The removable neck of a 500 A welding torch needs a plug at its rear end. Count from the face of the torch's body, where the plug must seat. Behind it the body's bore is 14 mm to a depth of 36.5, then a lead-in narrows from 11 mm to 10 mm by 37.8, and 10 mm runs on to 43.5, where gas must be sealed by an O-ring of 8 × 1 mm. A 3 mm pin at depth 4 reaches in to 5.6 mm from the axis. An M6 set screw with a flat point, a quarter turn anticlockwise from the pin as seen from the front and leaning 30 degrees, breaks into the bore at depth 18.4 and pushes with 4.2 kN, inward and to the rear. Ahead of the face, a copper tube of 14 mm arrives, and a dead steel tube round it ends 22 mm away; the surrounding bore is 19.3 mm. A 4.5 mm wire liner runs through with the gas. A knock bends the joint with 22 N m. Needed: 1,500 yearly.

Shank and shoulder carry both load and current, so they are turned in one chucking from C360 brass. The shank is 13.97 mm across and 36 mm long. With a 6 mm bore for gas and liner, 22 N m gives about 85 MPa at the shoulder, and a tenth more where the keyway starts.

The head is 18.5 mm across and 18 mm long, which keeps it 4 mm from the dead steel tube. Its socket takes 14 mm of the copper tube, with 0.1 mm for solder.

The keyway is 3.03 mm wide and flares to 6 mm at the shank's end, so the pin finds it by feel. A flat-bottomed pocket, milled at 30 degrees, meets the set screw's whole point and leaves about 1.3 mm of brass over the bore.

The pilot is 9.95 mm, with an 8.4 mm groove that squeezes the 1 mm O-ring by a fifth.

The model, in build123d:

```python
"""Neck fitting.

z = 0 is the head's front face and the shank points to -Z, so the face of the torch's body lies at z = -18.
PLUG_Z, PIN_Z and LOCK_Z count from a plane 44 mm ahead of the body's face.
"""

from build123d import *

SLIP = 0.05
CLOSE = 0.03
BRAZE_GAP = 0.1
CLEAR = {4: 4.5, 5: 5.5, 6: 6.6}
CONDUCTOR_D = 14
PLUG_Z, PLUG_D, PLUG_HEAD, PLUG_SOCKET, PLUG_BORE = -26, 18.5, 18, 14, 6
SHANK_D, SHANK_L, PILOT_D, PILOT_L = 14, 36, 10, 7
PLUG_L = PLUG_HEAD + SHANK_L + PILOT_L
PLUG_OUT = [(PLUG_D, 0, 0.3), (PLUG_D, PLUG_HEAD, 0.3), (SHANK_D - CLOSE, PLUG_HEAD), (SHANK_D - CLOSE, PLUG_HEAD + SHANK_L, 0.5),
            (PILOT_D - SLIP, PLUG_HEAD + SHANK_L), (PILOT_D - SLIP, PLUG_L, 0.6)]
PLUG_IN = [(CONDUCTOR_D + BRAZE_GAP, 0, 0.3), (CONDUCTOR_D + BRAZE_GAP, PLUG_SOCKET), (PLUG_BORE, PLUG_SOCKET), (PLUG_BORE, PLUG_L, 0.8)]
PLUG_SEAL_GROOVE = (8.4, PLUG_L - 4, 1.4)
PIN_D = 3
PIN_Z = -48
KEYWAY_FLOOR = 5.4
KEYWAY_MOUTH = 6
KEYWAY_FLARE = 4
KEYWAY_END = PIN_Z - PLUG_Z + 0.5
LOCK_SCREW = 6
LOCK_Z = -54
LOCK_TILT = 30
LOCK_DEEP = 18
BODY_D = 43
HANGING = (Align.CENTER, Align.CENTER, Align.MAX)


def radial(angle, r, z):
    """A place on a cylinder about Z, with its own Z pointing outward."""
    return Rot(0, 0, angle) * Pos(r, 0, z) * Rot(0, 90, 0)


def on_lock(depth, face_z=0):
    """A place on the lock screw's axis, that far in from the torch body's outside (BODY_D), seen from a piece's front face."""
    return radial(-90, BODY_D / 2, LOCK_Z - face_z) * Rot(0, -LOCK_TILT, 0) * Pos(0, 0, -depth)


def contour(rows, face):
    """The rows with their chamfers drawn out. face: -1 for an outside, 1 for a bore."""
    ends = [(rows[0][0] + face, rows[0][1]), *rows, (rows[-1][0] + face, rows[-1][1])]
    corners = []
    for before, (d, depth, *size), after in zip(ends, rows, ends[2:]):
        ways = [Vector((other[0] - d) / 2, other[1] - depth).normalized() * size[0] for other in (before, after)] if size else [Vector()]
        corners += [(d + 2 * way.X, depth + way.Y) for way in ways]
    return corners


def section(outside, bore=None):
    """Half section of a turned piece."""
    inside = contour(bore, 1) if bore else [(0, outside[0][1]), (0, outside[-1][1])]
    with BuildSketch(Plane.XZ) as half:
        Polygon(*[(d / 2, -depth) for d, depth in contour(outside, -1) + inside[::-1]], align=None)
    return half.sketch


def grooves(*rows):
    """Half sections of outside grooves: diameter, from, wide."""
    with BuildSketch(Plane.XZ) as half:
        for d, start, wide in rows:
            with Locations((d / 2, -start)):
                Rectangle(d, wide, align=(Align.MIN, Align.MAX))
    return half.sketch


def plain_hole(d, depth):
    Cylinder(d / 2, depth, align=HANGING, mode=Mode.SUBTRACT)


def keyway_outline():
    """Seen along X: a slot for the locating pin, flared where the shank ends."""
    half, end = (PIN_D + CLOSE) / 2, -PLUG_HEAD - SHANK_L
    flank = [(half, KEYWAY_END), (half, end + KEYWAY_FLARE), (KEYWAY_MOUTH / 2, end), (KEYWAY_MOUTH / 2, end - PILOT_L)]
    with BuildSketch(Plane.YZ.offset(-KEYWAY_FLOOR)) as keyway:
        Polygon(*flank[::-1], *[(-y, z) for y, z in flank], align=None)
        with Locations((0, KEYWAY_END)):
            Circle(half)
    return keyway.sketch


with BuildPart() as fitting:
    revolve(section(PLUG_OUT, PLUG_IN), Axis.Z)
    revolve(grooves(PLUG_SEAL_GROOVE), Axis.Z, mode=Mode.SUBTRACT)
    extrude(keyway_outline(), SHANK_D, dir=(-1, 0, 0), mode=Mode.SUBTRACT)
    with Locations(on_lock(0, PLUG_Z)):
        plain_hole(CLEAR[LOCK_SCREW], LOCK_DEEP)

result = fitting.part
```
